The outer side of a rover's wheel needs a smooth cover that keeps grit out of the joint between drum and tread and can scrape along rocks. With the drum's closed face as datum, that face is flat out to 161 mm diameter, a flush ring backs it from 173 to 190, and the tread's solid base follows out to 194, with its blocks reaching 200. At the centre a 15.9 mm spigot stands 1.7 mm proud, and a 48 mm flange clamps the cover through four M3 screws on a 38 mm circle, at 45° to the axes; sideways knocks reach 150 N, and eight covers are needed a year.

A flat disc is enough, because drum, ring and tread already back it almost to its edge. I laser-cut it from 1.9 mm 5052, which stands weather and takes paint.

At 194 mm it covers the joint and the tread's base but leaves the blocks free to bite. A larger disc would meet the ground before the rubber when the wheel sinks in or leans on a stone.

The 16.2 mm centre hole fits over the spigot, which centres the disc. The sheet stands 0.2 mm above the spigot's end, so the flange clamps the disc and not the spigot. The screw holes are 3.4 mm. A shallow ring groove, 1.6 wide and 0.5 deep at 176 mm diameter, is milled into the outer face before painting.

CAD program (FreeCAD, mm):

```python
"""Wheel disc."""

import math
import FreeCAD as App
import Part
from FreeCAD import Vector

SHEET = 1.9
CLEAR = {3: 3.4, 4: 4.5, 5: 5.5, 6: 6.6, 8: 9.0}
DISC_D, DISC_SEAM, DISC_SEAM_W, DISC_SEAM_DEPTH = 194, 176, 1.6, 0.5
HUB_SPIGOT = 16
HUB_PCD = 38
HUB_SCREWS = [(HUB_PCD / 2 * math.cos(a), HUB_PCD / 2 * math.sin(a)) for a in (math.radians(45 + 90 * k) for k in range(4))]


def ring(bore, outside, z0, z1):
    height = z1 - z0
    outer = Part.makeCylinder(outside / 2, height, Vector(0, 0, z0))
    inner = Part.makeCylinder(bore / 2, height, Vector(0, 0, z0))
    return outer.cut(inner)


disc = ring(HUB_SPIGOT + 0.2, DISC_D, 0, SHEET)
for x, y in HUB_SCREWS:
    disc = disc.cut(Part.makeCylinder(CLEAR[3] / 2, SHEET, Vector(x, y, 0)))
disc = disc.cut(ring(DISC_SEAM - DISC_SEAM_W, DISC_SEAM + DISC_SEAM_W, SHEET - DISC_SEAM_DEPTH, SHEET))

result = disc
Part.show(result)
```
